We need the piece that joins a drive wheel to its gearmotor on a small outdoor robot. All distances run outward from the gearbox's face.

- Shaft: 8 mm diameter, ends at 20, with a flat (7 mm across) from 5 to 20.
- Motor bracket: outer face at 3. Four screw heads, 5.7 mm in diameter, stand on it to 4.65, on a 28 mm circle.
- Wheel: a 12 mm hexagon socket, 5 deep, with its floor at 41. An M4 screw comes through its centre and reaches 9 mm past that floor.
- The tyre's middle is at 43.

The wheel drives with up to 2.3 N m and carries about 170 N when somebody leans on the machine. It runs in dew and dirt, and must come off the shaft for service. Make 80 a year.

The hub has to bridge from a short shaft to a socket floor 41 mm out. It is turned from 6061-T6 bar, and the hexagon is milled afterwards.

It is 37 mm long and starts at 4, so it clears the bracket by 1 mm. The 20 mm collar passes inside the screw heads, which leave a 22.3 mm circle free. The bore is 16 deep: the shaft's end stops on its floor and sets the wheel's position without measuring. An M4 set screw, 9 mm from the inner end, bears on the flat.

Beyond the collar a cone leads to a 13.5 mm neck. There 170 N x 17.8 mm = 3 N m gives about 12 MPa. The hexagon is 11.9 across flats for an easy fit, and 8 long, so the 5 mm socket seats fully. The end thread is 12 deep, more than the wheel screw's 9.

The part in build123d (millimetres):

```python
"""Wheel hub. z = 0 is the motor's end; the set screw comes from +y."""

import math
from build123d import *

SHEET = 3
DECK_W = 400
TRACK = 480
RIM_WEB = (-2, 4)
HEX_AF = 12
HEX_PLAY = 0.05
HUB_D, HUB_L, HUB_COLLAR, HUB_NECK, HUB_HEX = 20, 37, 18, 13.5, 8
HUB_SET, HUB_TAP = 9, 12  # place of the set screw, depth of the end thread
WHEEL_SHAFT_D = 8
WHEEL_SHAFT_L = 20
WHEEL_OUT = (TRACK - DECK_W) / 2 + SHEET  # from the gearbox's face to the middle of the tyre
HUB_BORE = WHEEL_SHAFT_L - (WHEEL_OUT + RIM_WEB[0] - HUB_L)  # the shaft's end stops on its floor


def turned(outline):
    """The half section of a turned piece about z, from points (r, z)."""
    with BuildSketch(Plane.XZ) as half:
        Polygon(*outline, align=None)
    return half.sketch


def drilled(d, depth):
    """The half section of a blind hole from z = 0 downward, with the drill's point."""
    return [(0, 0), (d / 2, 0), (d / 2, -depth), (0, -depth - 0.3 * d)]


corner = HEX_AF / math.sqrt(3)
with BuildPart() as hub:
    revolve(turned([(0, 0), (HUB_D / 2 - 0.5, 0), (HUB_D / 2, 0.5), (HUB_D / 2, HUB_COLLAR), (HUB_NECK / 2, HUB_COLLAR + (HUB_D - HUB_NECK) / 2),
                    (HUB_NECK / 2, HUB_L - 0.75), (HUB_NECK / 2 - 0.75, HUB_L), (0, HUB_L)]), Axis.Z)
    with BuildSketch(Plane.XY.offset(HUB_L)):
        Circle(HUB_D / 2)
        RegularPolygon(corner - HEX_PLAY, 6, mode=Mode.SUBTRACT)
    extrude(amount=-HUB_HEX, mode=Mode.SUBTRACT)
    revolve(turned([(0, 0), (WHEEL_SHAFT_D / 2 + 0.4, 0), (WHEEL_SHAFT_D / 2, 0.4), (WHEEL_SHAFT_D / 2, HUB_BORE), (0, HUB_BORE)]), Axis.Z, mode=Mode.SUBTRACT)
    revolve(turned([(r, HUB_L + z) for r, z in drilled(4, HUB_TAP)]), Axis.Z, mode=Mode.SUBTRACT)
    with BuildSketch(Plane.XZ):
        with Locations((0, HUB_SET)):
            Circle(2)
    extrude(amount=-HUB_D / 2, mode=Mode.SUBTRACT)

result = hub.part
```
